- Joins a lift actuator's rod to the crank that it pushes.
- Crank: two 6 mm plates, 55 apart inside and 67 over all, with 10 mm holes.
- Rod eye: 28 wide, 10 mm bore, midway between the plates. Loose spacers with a 10.2 bore fill the rest.
- A link moves past 4 mm outside the outer plate, so nothing on that side may reach it.
- Load across the pin: 3.5 kN at the actuator's peak, 6 kN at its holding limit.
- The pin turns a little at each lift. It must come out without a press, for changing an actuator beside the road.
- Needed: two per machine, 600 a year. Outdoors.

The 10 mm holes fix the diameter, so the material has to supply the strength. Between plate centres 61 mm apart, with the load spread over 28 mm, the moment is F × 11.75 mm. On a 9.9 mm pin that means 430 MPa at 3.5 kN and 740 MPa at 6 kN. C45 would yield at the holding limit. Quenched and tempered 42CrMo4, good for 750 MPa as 20 mm bar, does not.

I turn it from 20 mm bar and zinc plate it. The head is 18 mm across but only 2.5 thick, which leaves 1.5 mm to the moving link.

At the other end an 8 mm groove takes a standard spring clip, which a screwdriver removes. The groove starts 67.5 mm from the head, so the pin has 0.5 mm of end play. It lies outside the plates, where there is no bending.

The model, in build123d:

```python
"""Eye pin."""

from build123d import *

CRANK_T = 6
CRANK_GAP = 55
PIN_HEAD_T = 2.5
END_PLAY = 0.5
EYE_PIN = 9.9
EYE_HEAD_D = 18
CLIP_GROOVE = 8


def outline(points, plane=Plane.XY, corner=0):
    """A polygon, with rounded corners if asked."""
    turning = sum(a[0] * b[1] - a[1] * b[0] for a, b in zip(points, [*points[1:], points[0]]))
    with BuildSketch(plane) as sketch:
        Polygon(*(points if turning > 0 else points[::-1]), align=None)
        if corner:
            fillet(sketch.vertices(), corner)
    return sketch.sketch


CRANK_SPAN = CRANK_GAP + 2 * CRANK_T


def clevis_pin(grip):
    """Half section of a pin with a groove for a DIN 6799 clip behind its grip."""
    r, groove = EYE_PIN / 2, -grip - END_PLAY
    return [(0, groove - 4), (r - 0.8, groove - 4), (r, groove - 3.2), (r, groove - 1.05), (CLIP_GROOVE / 2, groove - 1.05), (CLIP_GROOVE / 2, groove), (r, groove), (r, 0),
            (EYE_HEAD_D / 2, 0), (EYE_HEAD_D / 2, PIN_HEAD_T - 0.8), (EYE_HEAD_D / 2 - 0.8, PIN_HEAD_T), (0, PIN_HEAD_T)]


profile = clevis_pin(CRANK_SPAN)

with BuildPart() as piece:
    revolve(outline(profile, Plane.XZ), Axis.Z)

result = piece.part
```
